To lock a transfer switch at 0, the user pulls out a grip by 11 mm and hangs a padlock through it. The grip draws a steel bolt into the mechanism; the bolt, not the grip, resists the key.

Positions are from the bolt's axis, heights from the mounting face, with the grip pushed in.

- Bolt: 5 mm (x) by 3 mm (y), top at 56.5, with a cross hole along y at height 50 for a 2 x 10 mm grooved pin, fitted from below. A spring pulls it back with up to 5 N.
- Opening in the cover: x ±4.9, y −10.65 to 13.65, heights 54 to 64. On its +x side it widens into a finger recess from height 56 up. The face beside it is at 69.
- Shackle: 4 to 6 mm, along x; free of the face when the grip is out.
- Microswitch lever at x −3.4, y 7.6: held at height 38.8 while the grip is in.
- Room: heights 45.1 to 72, but for a window at x −5.9 to 0.7, y 5.8 to 9.0, open to the rear.
- 20,000 a year.

Fingers and padlocks handle this piece, so it is moulded in glass-filled PA6. That also insulates the hand from the bolt.

The grip is 9.5 x 24 mm and 22.9 mm high, and ends at 68.5, just below the face. It slides in the opening with 0.15 mm or more on each side.

The shackle hole is 7 mm, at height 62. Pulled out, its lower edge stands at 69.5, so a shackle passes over the face. Three millimetres of plastic remain in front of it.

The bolt sits in a pocket with 0.25 mm of play at its mouth, which the draft narrows to 0.06 mm at its floor, and is held by the cross pin. On the lower side the pin's hole widens to 2.6 mm, so the pin goes in freely up to the web that grips it.

Coring from the back leaves walls of 1.5 mm and a front of 2 mm. The shackle hole breaks into this coring, so the outer walls carry a pull on the padlock. A leg of 3.4 x 2.4 mm runs down to 38.8 and holds the switch lever.

The part in CadQuery (millimetres):

```python
"""Padlock slide."""

import cadquery as cq

WALL = 2
THIN = 1.5
DRAFT = 0.5
CORNER_R = 1
JOURNAL_PLAY = 0.25
BOARD_T = 1.6
GRIP_X = (230.25, 239.75)  # only the width is used; the bolt's axis, x = 0 below, lies midway
GRIP_Y = (-10.5, 13.5)
GRIP_Z = (45.6, 68.5)
SHACKLE_D, SHACKLE_Z = 7, 62
PIN_D = 2
POWER_Z = 29.7
POWER_TOP = POWER_Z + BOARD_T
BOLT_W = 5
BOLT_T = 3
BOLT_TOP = 56.5
BOLT_PIN_Z = 50
SLIDE_LEG_X, SLIDE_LEG_Y = (-4.2, -0.8), (6.2, 8.6)
SWITCH_BELOW = 1.5
SWITCH_CHANGE = 7.2
SWITCH_STOP = 4.8
SWITCH_WORKED = (SWITCH_CHANGE + SWITCH_STOP) / 2
STRIKE_Z = POWER_TOP + SWITCH_BELOW + SWITCH_WORKED  # where the leg holds the switch lever


def rect(x0, x1, y0, y1, z):
    """Rectangle between two corners, drawn at height z."""
    return (
        cq.Workplane("XY", origin=(0, 0, z))
        .center((x0 + x1) / 2, (y0 + y1) / 2)
        .rect(x1 - x0, y1 - y0)
    )


x, (low, high), (back, front) = (GRIP_X[1] - GRIP_X[0]) / 2, GRIP_Y, GRIP_Z

grip = (
    rect(-x, x, low, high, back)
    .extrude(front - back, taper=DRAFT)
    .edges("not(<Z or >Z)")
    .fillet(CORNER_R)
    .faces(">Z")
    .edges()
    .chamfer(0.4)
)

for y0, y1 in ((low + THIN, -BOLT_T / 2 - THIN), (BOLT_T / 2 + THIN, high - THIN)):
    grip = grip.cut(rect(THIN - x, x - THIN, y0, y1, back).extrude(front - WALL - back, taper=DRAFT))

# holds the padlock switch down while the slide is home
leg = rect(*SLIDE_LEG_X, *SLIDE_LEG_Y, front - WALL).extrude(STRIKE_Z - (front - WALL), taper=DRAFT)
grip = grip.union(leg)

bolt = (
    cq.Workplane("XY", origin=(0, 0, back))
    .rect(BOLT_W + JOURNAL_PLAY, BOLT_T + JOURNAL_PLAY)
    .extrude(BOLT_TOP - back, taper=DRAFT)
)
pin = (
    cq.Workplane("XZ", origin=(0, BOLT_T / 2 + WALL, BOLT_PIN_Z))
    .circle(PIN_D / 2)
    .extrude(BOLT_T / 2 + WALL - low)
)
pin_entry = (
    cq.Workplane("XZ", origin=(0, -BOLT_T / 2 - WALL, BOLT_PIN_Z))
    .circle((PIN_D + 0.6) / 2)
    .extrude(-BOLT_T / 2 - WALL - low)
)
shackle = cq.Workplane("YZ", origin=(-x, 0, SHACKLE_Z)).circle(SHACKLE_D / 2).extrude(2 * x)

result = grip.cut(bolt).cut(pin).cut(pin_entry).cut(shackle)
```
